Background: a robot's vertical spindle is raised by a rotating ball screw nut, which a motor turns through a toothed belt. This part is the nut's pulley.

Requirements, measured from the nut's end face:
- the motor's pulley has 20 teeth, and the nut must turn 1.5 times slower;
- GT belt, 5 mm pitch, 9 mm wide, its near edge 1 mm from the face; the motor pulley guides it sideways;
- the nut offers a 24.98 mm spigot, 3 mm high, and six M3 threads, 8 mm deep, on a 33.5 mm circle;
- the 20 mm spindle slides through the middle;
- another pulley turns independently with its face 12 mm away, and nothing may touch it;
- 35 N belt pull at the peak, up to 3,330 rpm;
- enclosed and lightly greased;
- 1,000 pieces a year.

The ratio fixes 30 teeth, 46.6 mm over the tips. Axial room is the hard part. The pulley is 11 mm wide, 1 mm more than the belt on each side, and stays 1 mm clear of its neighbour. Screw heads must therefore disappear: six counterbores, 3.5 mm deep, take the 3 mm heads of M3 screws.

Those counterbores reach a 39.5 mm circle, while the tooth roots lie at 42.6 mm. That leaves about 1.5 mm of metal, enough for a 35 N belt. Under each head 7.5 mm remains to clamp.

One straight 25 mm bore centres the pulley on the nut's spigot and clears the spindle by 2.5 mm. With nothing but a bore and holes to add, it is parted from toothed 6061-T6 bar and drilled. The low weight also helps a part that reverses at every stroke.

The part in FreeCAD (millimetres):

```python
"""Lift pulley."""

import math
import FreeCAD as App
import Part
from FreeCAD import Vector

UP = Vector(0, 0, 1)
CLEARANCE = {3: 3.4}  # ISO 273, medium
COUNTERBORE = {3: 6}
LEAD_IN = 0.5


def polar(r, angle, z=0):
    return Vector(r * math.cos(math.radians(angle)), r * math.sin(math.radians(angle)), z)


def bolt_circle(d, count, z):
    return [polar(d / 2, 360 * k / count, z) for k in range(count)]


# Toothed belt stage
PITCH = 5  # 5GT; 250 N of thrust pull 35 N
LARGE = 30
SUNK = 0.57  # pitch line above the pulley's tips
GROOVE = (2, 1.5, 0.5)  # depth, root radius and tip radius
GROOVE_FLARE = 10  # degrees a flank


def tip_d(teeth):
    return round(teeth * PITCH / math.pi - 2 * SUNK, 2)


NUT_SPIGOT = 25
NUT_PULLEY_CIRCLE = 33.5
LIFT_PULLEY_WIDTH = 11
LIFT_PULLEY_SUNK = 3.5


def bored(d, width):
    """Tool for a bore about Z, with a lead-in at both mouths."""
    r = d / 2
    points = [(0, 0), (r + LEAD_IN, 0), (r, LEAD_IN), (r, width - LEAD_IN), (r + LEAD_IN, width), (0, width), (0, 0)]
    section = Part.Face(Part.makePolygon([Vector(x, 0, z) for x, z in points]))
    return section.revolve(Vector(0, 0, 0), UP, 360)


def pulley_section(teeth):
    """GT grooves: a round root, flared flanks and rounded tips."""
    (depth, root, tip), radius = GROOVE, tip_d(teeth) / 2
    centre = Vector(radius - depth + root, 0, 0)
    along = polar(1, GROOVE_FLARE)
    normal = polar(1, 90 + GROOVE_FLARE)

    # The tip's arc touches both the flank and the outside circle
    start = centre + normal * (root + tip)
    reach = start.dot(along)
    travel = math.sqrt(reach ** 2 - start.dot(start) + (radius - tip) ** 2) - reach
    tip_centre = start + along * travel
    outward = tip_centre * (1 / tip_centre.Length)
    halfway = outward - normal

    root_end = centre + normal * root
    flank_end = tip_centre - normal * tip
    tip_middle = tip_centre + halfway * (tip / halfway.Length)
    tip_end = outward * radius

    def opposite(p):
        return Vector(p.x, -p.y, 0)

    step = 360 / teeth
    next_tip = polar(radius, step - math.degrees(math.atan2(tip_end.y, tip_end.x)))
    tooth = [
        Part.Arc(opposite(tip_end), opposite(tip_middle), opposite(flank_end)).toShape(),
        Part.LineSegment(opposite(flank_end), opposite(root_end)).toShape(),
        Part.Arc(opposite(root_end), centre - Vector(root, 0, 0), root_end).toShape(),
        Part.LineSegment(root_end, flank_end).toShape(),
        Part.Arc(flank_end, tip_middle, tip_end).toShape(),
        Part.Arc(tip_end, polar(radius, step / 2), next_tip).toShape(),
    ]
    edges = [e.rotated(Vector(0, 0, 0), UP, k * step) for k in range(teeth) for e in tooth]
    return Part.Face(Part.Wire(edges))


part = pulley_section(LARGE).extrude(UP * LIFT_PULLEY_WIDTH)
part = part.cut(bored(NUT_SPIGOT, LIFT_PULLEY_WIDTH))
for p in bolt_circle(NUT_PULLEY_CIRCLE, 6, LIFT_PULLEY_WIDTH):
    part = part.cut(Part.makeCylinder(CLEARANCE[3] / 2, LIFT_PULLEY_WIDTH, p, -UP))
    part = part.cut(Part.makeCylinder(COUNTERBORE[3] / 2, LIFT_PULLEY_SUNK, p, -UP))

result = part
Part.show(result)
```
